- This part holds a drop-in granule hopper in a drone's frame, and lets it lift straight out.
- Datum: frame centre, x toward the tail, z = 0 on the tops of eight posts at x = ±32 and ±96, y = ±127.5 mm, tapped M4.
- Two ties below also take M4 screws, at x = ±64, y = ±117.
- Hopper: a column from x = -69 to 53, y = ±63, below z = -38. From there its sides widen at 45° to y = ±104 at z = 3, where it spans x = -77 to 59. Its upright corners are cut at 45°, by 18 mm on the column and, at z = 3, by 30 mm in front and 17 mm behind, and rounded to 24 mm.
- A sensor head 16 mm wide stands 8 mm out of the column's front at y = -12, and must pass.
- A battery box fills x above 67.5 within y = ±98. The lower plate is at z = -69.
- Load: 11 kg, doubled on landing, so 220 N.
- Fertiliser dust, rinsing. 300 a year.

The hopper's 45° sides can carry it, so the seat is a funnel with the same slope, hung from a flat flange on the posts. A funnel, a flange and a sensor channel in one piece suit injection moulding. Glass-filled nylon is stiff enough for 220 N spread over both slopes, and doesn't corrode.

The flange is 3 mm thick, the funnel's upright walls 2.7 mm and its 45° sides 1.9 mm. Round the column the play grows from 0.8 mm at the foot to 1.5 mm at the shoulder, which is also the draft for the core. Front and rear keep 1.5 mm of play, so that only the sides bear; foam pads can take it up. A channel 21 mm wide lets the sensor head rise with 2.5 mm to spare each side. The flange is cut back at x = 66 to clear the battery box, and two wings run past it to the rear posts.

The part in CadQuery (millimetres):

```python
"""Hopper seat. The posts' tops, z = 0 in the brief, are at z = 491 here."""

import math
import cadquery as cq

CLEAR = {3: 3.4, 4: 4.5, 5: 5.5}  # clearance holes
PLATE_T = 2
PLATE_Z = 420
FLOOR_Z = PLATE_Z + PLATE_T
WAIST_Y = 135
RAIL_W = 15
RAIL_Y = WAIST_Y - RAIL_W / 2
POST_XS = (-96, -32, 32, 96)
TIE_Y = 117
TIE_SEAT_X = 64
REAR_DECK_X = 68
AXIS_X = -8  # of the column
HOPPER_CORNER = 24
COLUMN = (-69, 53, 63, 18, 18)
SEAT_TOP = 494
TAPER_Z = 453
SHOULDER = (-77, 59, 104, 30, 17)
SENSOR_Y = -12
SENSOR_HEAD = 8
SENSOR_WAY_X, SENSOR_WAY_W = COLUMN[0] - SENSOR_HEAD - 3, 21  # the sensor passes plate and seat when the hopper is lifted out
SEAT_L = 210
SEAT_T = 3
SEAT_TAPER_PLAY = 1.5
BAY_Y = 100


def outline(points, z):
    """A closed wire through (x, y) points, counterclockwise; a third value rounds that corner."""
    wire = cq.Wire.makePolygon([cq.Vector(p[0], p[1], z) for p in points], close=True)
    face = cq.Face.makeFromWires(wire)
    for x, y, radius in (p for p in points if len(p) == 3):
        place = cq.Vector(x, y, z)
        corner = min(face.Vertices(), key=lambda v: (v.Center() - place).Length)
        face = face.fillet2D(radius, [corner])
    return face.outerWire()


def both_sides(points):
    """The right half of an outline, and its mirror image."""
    return [*points, *[(p[0], -p[1], *p[2:]) for p in reversed(points)]]


TIE_SEAT_SCREWS = [(end * TIE_SEAT_X, side * TIE_Y) for end in (-1, 1) for side in (-1, 1)]


def hopper_corners(front, back, half, front_cut, rear_cut, inset=0):
    """An eight-sided section with round corners, moved in by inset."""
    front, back, half, r = front + inset, back - inset, half - inset, HOPPER_CORNER - inset
    front_cut, rear_cut = (cut - inset * (2 - math.sqrt(2)) for cut in (front_cut, rear_cut))
    return both_sides([(back, half - rear_cut, r), (back - rear_cut, half, r), (front + front_cut, half, r), (front, half - front_cut, r)])


def hopper_section(z, *sizes, inset=0):
    return outline(hopper_corners(*sizes, inset), z)


def sensor_way(z, out):
    """The channel that the level sensor rises in, moved out by out."""
    front, half = SENSOR_WAY_X - out, SENSOR_WAY_W / 2 + out
    return outline([(front, SENSOR_Y - half, 2 + out), (AXIS_X, SENSOR_Y - half), (AXIS_X, SENSOR_Y + half), (front, SENSOR_Y + half, 2 + out)], z)


def seat_body(out):
    """The funnel that the hopper's shoulders rest in, moved out by out."""
    def section(z, front, back, half, *cuts, play=SEAT_TAPER_PLAY):
        return hopper_section(z, front - play, back + play, half, *cuts, inset=-out)

    front, back, half, *cuts = COLUMN
    funnel = cq.Solid.makeLoft(
        [
            section(FLOOR_Z + 1, front, back, half + 0.8, *cuts, play=0.8),
            section(TAPER_Z + SEAT_TAPER_PLAY, front, back, half + SEAT_TAPER_PLAY, *cuts),
            section(SEAT_TOP, *SHOULDER),
        ],
        True,
    )
    channel = cq.Solid.makeLoft([sensor_way(FLOOR_Z + 1, out), sensor_way(SEAT_TOP, out + 0.8)], True)
    return cq.Workplane(obj=funnel).union(cq.Workplane(obj=channel))


deck = both_sides([(REAR_DECK_X - 2, BAY_Y + 1, 4), (SEAT_L / 2, BAY_Y + 1, 3), (SEAT_L / 2, WAIST_Y, 4), (-SEAT_L / 2, WAIST_Y, 4)])

seat = (
    cq.Workplane("XY", origin=(0, 0, SEAT_TOP))
    .add(outline(deck, SEAT_TOP))
    .toPending()
    .pushPoints([*[(x, y) for x in POST_XS for y in (-RAIL_Y, RAIL_Y)], *TIE_SEAT_SCREWS])
    .circle(CLEAR[4] / 2)
    .extrude(-SEAT_T)
    .union(seat_body(SEAT_T - 0.3))
    .cut(seat_body(0))
)

result = seat
```
